I need the members that carry the standing platform of a gym machine. Two steel side rails run front to back, 100 mm high, with corners rounded to 10 mm and with their inner faces 756 mm apart. The rails' top faces are the datum. The platform is 3 mm steel sheet and lies flat on the rails at that level, and your members must hold it up between them. There are four, at 205 mm centres.

A 150 kg user may put all his weight, 1500 N, on one of them at mid-span. The machine stands indoors, gets wiped daily and sees some sweat. We build 300 machines a year, so that's 1200 pieces. Nothing else is in the way down to the bottom of the rails.

A plain length of 40 × 100 × 3 mm box tube in S235 does this, sawn square to 756 mm, welded between the rails and powder-coated with them. It stands on edge. At 100 mm high it matches the rails, so the sheet lies flat on both without packing, and the two upright sides each give an 80 mm flat run for the weld.

Strength doesn't set the section. With 1500 N in the middle and the ends taken as free to turn, the moment is 1500 × 756 / 4 = 284 N·m. The section modulus is about 17,400 mm³, so the stress is 16 MPa against a yield of 235.

The 40 mm width has a 20 mm flat top, which leaves 185 mm of sheet to span between neighbours. There are no holes: the platform only rests on the tube. The rails cover both ends but don't seal them: at top and bottom their rounded corners leave a gap, from about 3 mm at the tube's bore to 10 mm at its outside. Leave it unwelded, so that the wash before coating can drain.

CAD program (CadQuery, mm):

```python
"""Cross tube. The origin is its middle, 50 below the rails' top faces; x runs from rail to rail and z is up."""

import cadquery as cq

WASHER = {6: (6.4, 12, 1.6), 8: (8.4, 16, 1.6), 10: (10.5, 20, 2)}  # ISO 7089: bore, outside, thickness
SHIM = WASHER[10][2]
PLATE = 6
BASE_TUBE = (40, 100, 3, 10)
TOWER_TUBE = (50, 100, 3, 12)
UPRIGHT_X = 345
TOWER_OUT = UPRIGHT_X + TOWER_TUBE[0] / 2
RAIL_IN = TOWER_OUT + SHIM + PLATE
length = 2 * RAIL_IN

w, h, wall, r = BASE_TUBE
outer = cq.Workplane("XY").box(length, w, h).edges("|X").fillet(r)
bore = cq.Workplane("XY").box(length, w - 2 * wall, h - 2 * wall).edges("|X").fillet(r - wall)

result = outer.cut(bore)
```
